Between the two front legs of a spraying drone a bar carries the front of the tank. Fittings on the legs grip it as a 30 mm round, up to 245 mm from the middle. Each has an M5 cross bolt 223.4 mm out, running fore and aft with its front end 16° high. Two load cells are clamped on at 125 mm to either side, and each is kept from turning by an 8 mm pin that runs level, fore and aft. In a hard landing each cell presses down with about 375 N, 49 mm behind the bar's axis. A lamp and an electronics box hang from the middle. It gets sprayed and washed; 30,000 a year.

The fittings and clamps all want a plain 30 mm round, so the bar is stock tube in 6061-T6 with a 2 mm wall, sawn to 490 mm, cross-drilled and painted. No tooling is needed beyond a drill jig.

Between the load cells the bending moment is 375 × (223 − 125) = 37 N m. The tube's section modulus is 1,155 mm³, which gives 32 MPa against 240 MPa yield. The wall could be thinner for bending, but it also has to hold the pins and bolts.

The cells sit behind the bar and try to roll it, with 375 × 49 = 18 N m each. Friction in a clamp could slip, so the pins go right through the tube in 8 mm holes. These run level, at mid-height, where bending stresses the wall least. The 5.3 mm holes at the ends are turned 16° to match the fittings' bolts, so all four must be drilled in one clamping.

The part in CadQuery (millimetres):

```python
"""Front crossbar."""

import math
import cadquery as cq


def cos(degrees):
    return math.cos(math.radians(degrees))


def tan(degrees):
    return math.tan(math.radians(degrees))


TRACK = 720
SPLAY = 13
LEG_D = 34
SHOE_T = 3
FRONT_RAKE = 16
BAR_D, BAR_WALL, BAR_HEIGHT = 30, 2, 395
BAR_INSET = 28

# the legs lean inwards, so the tees sit closer together than the feet
TEE_X = TRACK / 2 - (BAR_HEIGHT - LEG_D / 2 - SHOE_T) * tan(SPLAY)
BAR_HALF = round(TEE_X - BAR_INSET)
BAR_BOLT = 50
BOLT_X = TEE_X - BAR_BOLT
BOLT_HOLE = 5.3
CELL_X = 125
CELL_PIN_D = 8  # keys a load cell's clamp to its bar

bar = (
    cq.Workplane("YZ")
    .circle(BAR_D / 2)
    .circle(BAR_D / 2 - BAR_WALL)
    .extrude(BAR_HALF, both=True)
)

# the tee bolts run square to the raked, splayed legs
bolt_plane = cq.Plane(origin=(0, 0, 0), xDir=(1, 0, 0), normal=(0, -cos(SPLAY), tan(FRONT_RAKE)))
bolt_holes = (
    cq.Workplane(bolt_plane)
    .pushPoints([(BOLT_X, 0), (-BOLT_X, 0)])
    .circle(BOLT_HOLE / 2)
    .extrude(BAR_D, both=True)
)

pin_holes = (
    cq.Workplane("XZ")
    .pushPoints([(CELL_X, 0), (-CELL_X, 0)])
    .circle(CELL_PIN_D / 2)
    .extrude(BAR_D, both=True)
)

result = bar.cut(bolt_holes).cut(pin_holes)
```
